On a powered glove, a band from the thumb hooks on one of two studs at the wrist. This part ties both studs to the wrist strap.

- It lies on the outside of a soft strap 18 mm wide and 1.5 mm thick, which curves round the wrist.
- Each stud has a foot 9 mm across and, under it, a spigot 4.4 mm in diameter and 1.3 mm long. The spigot is screwed to a metal disc 7 mm across and 1.5 mm thick, which lies in a 7.2 mm hole in the strap.
- Measured along the curved strip, the studs stand 23.7 mm apart.
- The thumb band pulls one stud with about 25 N, mostly along the strap.
- The discs must not come through, and nothing hard may touch the skin.
- Washable, flexible with the strap.
- Needed: 20 a year.

The strap's holes are wider than the discs, so the strap alone can't hold them. This strip closes the holes from outside. Its own 4.4 mm holes pass the spigots but leave a lip of 1.3 mm over each disc, clamped under the stud's foot.

Silicone bends with the strap and bonds to it. The strip is cut flat from 1.5 mm sheet. As the spigot is 1.3 mm long, the screw squeezes the strip by 0.2 mm before the stud seats on its disc, and the joint stays tight. The disc then ends only 0.2 mm short of the strap's inner face, so soft skin can sink into a bare 7.2 mm hole and touch it. As drawn, without patches, the joint misses that need. The strap's designer is therefore asked for a silicone patch 0.5 mm thick and 12 mm across over each hole, which must be bonded on the strap's inner face once the screws are tight and before the glove is worn. It laps 2.4 mm onto the strap all round, and even where skin presses it against the disc, its 0.5 mm of silicone lies between them.

It is 12 mm wide, 1.5 mm more than the stud's foot on each side, and about 40 mm long. That leaves some 395 mm² of bond outside the disc holes, so 25 N makes only 0.06 MPa of shear. One end runs further past its stud than the other.

The model, in FreeCAD:

```python
"""Stud strip, drawn bent as it is worn; it is cut flat.

The origin is the hand's, on the skin of the palm: x points to the thumb, y out of the palm, z up the forearm from the strip's middle."""

import math
import FreeCAD as App
import Part
from FreeCAD import Vector

BACK = -34  # back of the hand
LAND_T = 5
BAND_T = 1.5
SKIN = BAND_T / 2  # a band's middle line on the palm
OVER_BACK = BACK - LAND_T - BAND_T / 2  # and on the dorsal pad's lands
BUCKLE_STRAP = [(-6, SKIN), (-17.5, SKIN, 10), (-36.6, -2, 6), (-41.2, -19, 12), (-34, -34, 10), (-4.5, OVER_BACK, 30), (20.5, OVER_BACK, 30), (43.2, -35, 9)]
STUD_STATIONS = (17.5, 39.5)  # along the front buckle strap
STRIP_WIDTH, STRIP_ENDS = 12, (12.8, 50)  # bonded on the strap, it carries the studs
STUD_SPIGOT = (4.4, 1.3)


def toward(degrees):
    return Vector(math.cos(math.radians(degrees)), math.sin(math.radians(degrees)), 0)


def heading(way):
    return math.degrees(math.atan2(way.y, way.x))


class Strap:
    """The middle line of a strap or a channel: straights and arcs, as legs of (length, degrees turned), through rounded corners."""

    def __init__(self, corners, more=()):
        points = [Vector(c[0], c[1], 0) for c in corners]
        self.start, self.way, self.legs, used = points[0], heading(points[1] - points[0]), [], 0
        for a, b, c, corner in zip(points, points[1:], points[2:], corners[1:]):
            turn = (heading(c - b) - heading(b - a) + 180) % 360 - 180
            cut = corner[2] * math.tan(math.radians(abs(turn) / 2))
            self.legs += [((b - a).Length - used - cut, 0), (corner[2] * math.radians(abs(turn)), turn)]
            used = cut
        self.legs += [((points[-1] - points[-2]).Length - used, 0), *more]
        self.stations = [0]
        for length, _ in self.legs:
            self.stations.append(self.stations[-1] + length)
        self.length = self.stations[-1]

    def at(self, station, aside=0):
        """The point and the heading so far along the strap."""
        point, way = self.start, self.way
        for begin, (length, turn) in zip(self.stations, self.legs):
            run = min(max(station - begin, 0), length)
            bend = turn * run / length
            chord = run * math.sin(math.radians(bend / 2)) / math.radians(bend / 2) if bend else run
            point = point + toward(way + bend / 2) * chord
            way += bend
        return point + toward(way - 90) * aside, way

    def runs(self, begin, end):
        """The legs between two stations, as (from, to, degrees turned)."""
        legs = [(max(station, begin), min(station + length, end), turn) for station, (length, turn) in zip(self.stations, self.legs)]
        return [leg for leg in legs if leg[1] > leg[0]]

    def layer(self, aside, begin, end):
        """A second strap that lies on this one, from a station on a straight.

        An end within an arc gets the arc's whole turn: the strip's long end is drawn up to 0.5 into the strap. Cut flat, it lies true."""
        (first, last, _), *rest = self.runs(begin, end)
        return Strap([self.at(s, aside)[0] for s in (first, last)], [(b - a + aside * math.radians(turn), turn) for a, b, turn in rest])

    def side(self, aside):
        """The edges along one face of the strap, from its start to its end."""
        edges = []
        for first, last, turn in self.runs(0, self.length):
            a, b, c = (self.at(s, aside)[0] for s in (first, (first + last) / 2, last))
            edges.append((Part.Arc(a, b, c) if turn else Part.LineSegment(a, c)).toShape())
        return edges

    def profile(self, thickness):
        """The strap's edge view."""
        start, end = (Part.LineSegment(self.at(station, thickness / 2)[0], self.at(station, -thickness / 2)[0]).toShape()
                      for station in (0, self.length))
        return Part.Face(Part.Wire([*self.side(thickness / 2), end, *reversed(self.side(-thickness / 2)), start]))


FRONT_STRAP = Strap(BUCKLE_STRAP)
STUD_STRIP = FRONT_STRAP.layer(BAND_T, *STRIP_ENDS)
STRIP_HOLES = [(FRONT_STRAP.layer(BAND_T, STRIP_ENDS[0], station).length, STUD_SPIGOT[0]) for station in STUD_STATIONS]
strap = STUD_STRIP
width = STRIP_WIDTH
holes = STRIP_HOLES

band = strap.profile(BAND_T).translated(Vector(0, 0, -width / 2)).extrude(Vector(0, 0, width))
for station, d in holes:
    point, way = strap.at(station)
    out = toward(way - 90)
    depth = BAND_T + 0.9
    band = band.cut(Part.makeCylinder(d / 2, depth, point - out * (depth / 2), out))

result = band
Part.show(result)
```
